Two toothed belts in a pool cleaner each need a roller that presses on their smooth back and takes up slack. It turns on a fixed plastic axle, 23 mm across at the outer end and tapering by 0.6° a side to 22.4 mm at the inner end, between two faces 27.3 mm apart, in water with grit and without grease. The belts are 10 mm wide and run at 0.1 m/s; one is centred about 7 mm and the other about 20 mm from the inner face, and with 196 N in the belt, bent by 32° round the roller, it is pressed on its axle with 108 N. Both places should take the same piece, and 40,000 a year are needed.

Running wet on plastic without grease suits acetal. The pressure is only 108 / (23 × 26.5) = 0.18 MPa, so the plain bore is bearing enough, and there is no rolling bearing for grit to ruin.

The roller is 26.5 mm long, which leaves 0.8 mm of end play. Its 30 mm face is 23.5 mm wide between the flanges, so it covers both belt positions. Flanges of 34 mm at the ends keep a wandering belt on.

The bore tapers with the axle, from 23.5 to 22.9 mm. The play stays at about 0.5 mm along the whole length, and the taper is also the draft that the core needs. That play lets grit wash through. The groove between the flanges is formed by two side jaws in the mould.

The model, in FreeCAD:

```python
"""Guide roller. Runs wet on its axle, which is an eccentric, and presses on the back of a belt; z = 0 is its inner end."""

import math
import FreeCAD as App
import Part
from FreeCAD import Vector

PIN_DRAFT = 0.6
PLAY = 0.25
PULLEY_X = 151
PULLEY_FACE = 11
PULLEY_FLANGE_T = 1.5
PULLEY_L = 2 * PULLEY_FACE + PULLEY_FLANGE_T
PULLEY_END = PULLEY_X + PULLEY_L + 2 * PULLEY_FLANGE_T
GUIDE_D, GUIDE_FLANGE_D, GUIDE_L = 30, 34, PULLEY_END - PULLEY_X
ECCENTRIC_D = 23


def tan(angle):
    return math.tan(math.radians(angle))


def spin(*points):
    """Revolves an outline of (radius, z) about Z."""
    corners = [Vector(radius, 0, z) for radius, z in points]
    face = Part.Face(Part.makePolygon(corners + corners[:1]))
    return face.revolve(Vector(0, 0, 0), Vector(0, 0, 1), 360)


t, r, flange, hole = PULLEY_FLANGE_T, GUIDE_D / 2, GUIDE_FLANGE_D / 2, ECCENTRIC_D / 2 + PLAY
narrow = hole - GUIDE_L * tan(PIN_DRAFT)
roller = spin((narrow, 0), (flange, 0), (flange, t - 0.4), (r, t), (r, GUIDE_L - t), (flange, GUIDE_L - t + 0.4), (flange, GUIDE_L), (hole + 0.5, GUIDE_L), (hole, GUIDE_L - 0.5))

result = roller
Part.show(result)
```
